Dishes must not slide on a serving robot's plastic tray when it brakes at 1.2 m/s² or stands on a 5 degree slope. The tray's floor is 398 x 502 mm, with corner radii of 14 at the rear and 52 at the front, and it meets the walls in a 2 mm radius; a notch in its front edge is 32 mm deep, 168 wide at the mouth and 110 at the bottom. Each tray carries up to 10 kg of warm, sometimes wet dishes, the liner has to come out for washing, and 12,000 are used a year.

Braking and slope together ask for a friction of 1.2 / 9.81 + tan 5° = 0.21. Silicone gives more than that on glazed dishes when dry, and stands hot plates and dishwashing. Grip under a film of water should be tested.

The pad is a plain 1 mm sheet, cut on a steel-rule die. It needs no thickness for strength, because the tray's floor carries the load.

Its outline follows the floor about 3 mm inside the walls, so it is 392 x 496 mm. That margin clears the 2 mm radius at the foot of the wall, where a larger pad would ride up and curl. The front notch is followed at the same distance, and keeps the pad from being laid in back to front. It is simply laid in, and a finger at the edge lifts it out.

The part in build123d (millimetres):

```python
"""Tray pad."""

import math
from build123d import *

WALL = 3
TRAY_L = 515
TRAY_W = 426
TRAY_LIP, TRAY_RIM, TRAY_FLARE = 11, 29, 12
TRAY_REAR_R, TRAY_FRONT_R, NOTCH_W, NOTCH_DEEP = 28, 66, 130, 32
PAD_T = 1


def outline(corners, inset=0):
    """A face through corners (u, v, radius), counter-clockwise, set in all round by inset."""
    points, bends = [Vector(*c[:2]) for c in corners], []
    for k, corner in enumerate(corners):
        into, out = (points[k] - points[k - 1]).normalized(), (points[(k + 1) % len(points)] - points[k]).normalized()
        turn, left = math.atan2(into.cross(out).Z, into.dot(out)), Vector(-into.Y - out.Y, into.X + out.X).normalized()
        tip = points[k] + left * (inset / math.cos(turn / 2))
        r = corner[2] - math.copysign(1, turn) * inset if len(corner) > 2 else 0
        reach = r * abs(math.tan(turn / 2))
        bends.append((tip - into * reach, tip + left * math.copysign(r / math.cos(turn / 2) - r, turn), tip + out * reach) if r > 0 else (tip,))
    edges = []
    for k, bend in enumerate(bends):
        edges += [Edge.make_line(bends[k - 1][-1], bend[0])] + ([Edge.make_three_point_arc(*bend)] if len(bend) > 1 else [])
    return Face(Wire(edges))


def symmetric(corners):
    """The corners of the right half, then those of the left."""
    return [*corners, *[(-c[0], *c[1:]) for c in reversed(corners) if c[0]]]


def tray_plan(inset):
    end = TRAY_L / 2 + TRAY_FLARE * (1 - TRAY_LIP / TRAY_RIM)
    return outline(symmetric([(TRAY_W / 2, -end, TRAY_REAR_R), (TRAY_W / 2, end, TRAY_FRONT_R), (NOTCH_W / 2 + 13, end, 32), (NOTCH_W / 2 - 16, end - NOTCH_DEEP, 16)]), inset)


with BuildPart() as pad:
    extrude(tray_plan(TRAY_FLARE + WALL + 2), PAD_T)

result = pad.part
```
